Design the tilting piece that holds a robot's flame sensor. Datum: where the pan and tilt axes cross, x forward, y left, z up.

- Servo horn, ⌀25: face y −25.3 with an 8 mm pilot, 1 high; four M2 × 5 screws on a 16 circle at 45 degrees, driven from +y, heads 4 wide. An M3 screw from outside also holds it to the servo.
- The servo's case ends at y 4.5. Yoke and horn go on together, sliding 3.2 along the spline.
- A pivot bush bears at y 11, with an M3 screw on the axis.
- Fixed parts between reach 17 from the axis wherever the bridge swings, and further below.
- Sensor: 16 × 31 board, back at x 1.5, middle y −5, z 22 to 53; M2 threads at z 25.5 and 50, screwed from behind.

It tilts 55 degrees back and 90 forward. The servo stalls at 0.6 N m, and the tip may jam. Two a year.

A jam loads legs, bridge and tab in different directions, so I choose PA12 powder, which is about equally strong in all of them.

The tab is 14 × 3 mm and ends 56 mm above the axis. A jam there means 0.6/0.056 = 11 N. At the lower sensor hole that gives 327 N mm on 17 mm³, about 19 MPa, well under PA12's strength. The upper hole is a slot, to take up differences in the sensor's holes.

The bridge passes 0.5 mm over the fixed parts. The plain leg's inner face is at y 8, 3.5 mm from the servo's case, so the yoke can start 3.2 mm aside and slide onto the spline. The horn leg is 4.2 mm thick for four M2 inserts and the pilot's seat. The plain leg is 3 mm, with an M3 insert for the pivot screw and four 4.2 mm holes that pass the horn's screws and their driver.

The part in CadQuery (millimetres):

```python
"""Yoke."""

import math
import cadquery as cq

PLAY = 0.2  # on the diameter of the pilot's seat
SPIGOT_LEAD = 0.3
M2_CLEAR = 2.4
M3_CLEAR = 3.4
M2_INSERT = 3
M3_INSERT = 4
TILT_DOWN = 14.5
TILT_EAR_Y = -10
TILT_HORN_TOP = 15.3
TILT_HORN_PCD = 16
TILT_HORN_PILOT, TILT_HORN_PILOT_H, HORN_GRIP = 8, 1, 3.2  # HORN_GRIP: its length on the spline
TILT_HORN_HOLES = [(TILT_HORN_PCD / 2 * math.cos(math.radians(a)), TILT_HORN_PCD / 2 * math.sin(math.radians(a))) for a in range(45, 360, 90)]
HORN_INSERT_DEPTH, HORN_ROOM, HORN_ACCESS_D = 3.2, 0.3, 4.2
YOKE_W, YOKE_IN, YOKE_T, YOKE_TAIL, YOKE_FILLET = 18, 17.5, 3, 9, 4.5
HORN_LEG_T, HORN_SEAT = 4.2, 1.2
YOKE_Y1 = TILT_EAR_Y + TILT_DOWN + HORN_GRIP + HORN_ROOM + YOKE_T
YOKE_Y0 = TILT_EAR_Y - TILT_HORN_TOP - HORN_LEG_T
TAB_Y, TAB_W, TAB_T, TAB_TOP, TAB_SLOT = -5, 14, 3, 56, 3
SENSOR_HOLES = (25.5, 50)


def bore(y, d, depth, points=((0, 0),)):
    """Tool for holes from y towards -Y, or towards +Y if depth is negative."""
    return cq.Workplane("XZ", origin=(0, y, 0)).pushPoints(points).circle(d / 2).extrude(depth)


inner0, inner1, top = YOKE_Y0 + HORN_LEG_T, YOKE_Y1 - YOKE_T, YOKE_IN + YOKE_T
yoke = (
    cq.Workplane("YZ")
    .polyline([(YOKE_Y0, -YOKE_TAIL), (inner0, -YOKE_TAIL), (inner0, YOKE_IN), (inner1, YOKE_IN), (inner1, -YOKE_TAIL), (YOKE_Y1, -YOKE_TAIL), (YOKE_Y1, top), (YOKE_Y0, top)])
    .close()
    .extrude(YOKE_W / 2, both=True)
    .edges("|X").edges(">>Z[-2]").fillet(YOKE_FILLET)
    .edges("|X").edges(">Z").fillet(1.5)
)

tab = (
    cq.Workplane("YZ")
    .center(TAB_Y, (top + TAB_TOP) / 2)
    .rect(TAB_W, TAB_TOP - top)
    .extrude(TAB_T / 2, both=True)
    .edges("|X").edges(">Z").fillet(1)
)
tab = tab.cut(cq.Workplane("YZ").center(TAB_Y, SENSOR_HOLES[0]).circle(M2_CLEAR / 2).extrude(TAB_T, both=True))
tab = tab.cut(
    cq.Workplane("YZ")
    .center(TAB_Y, SENSOR_HOLES[1] + TAB_SLOT / 2)
    .slot2D(TAB_SLOT + M2_CLEAR, M2_CLEAR, 90)
    .extrude(TAB_T, both=True)
)
yoke = yoke.union(tab)

# the horn's pilot and its four screws' inserts
pilot_r = (TILT_HORN_PILOT + PLAY) / 2
lead_in = cq.Solid.makeCone(pilot_r + SPIGOT_LEAD, pilot_r, SPIGOT_LEAD, cq.Vector(0, inner0, 0), cq.Vector(0, -1, 0))
yoke = (
    yoke.cut(bore(inner0, 2 * pilot_r, TILT_HORN_PILOT_H))
    .cut(cq.Workplane(obj=lead_in))
    .cut(bore(inner0, M2_INSERT, HORN_INSERT_DEPTH, TILT_HORN_HOLES))
    .cut(bore(YOKE_Y1, HORN_ACCESS_D, YOKE_T, TILT_HORN_HOLES))  # screw and driver pass through the other leg
    .cut(bore(YOKE_Y0, M3_CLEAR, -HORN_LEG_T))
    .cut(bore(YOKE_Y0, 6, -HORN_SEAT))
    .cut(bore(YOKE_Y1, M3_INSERT, YOKE_T))
)

result = yoke
```
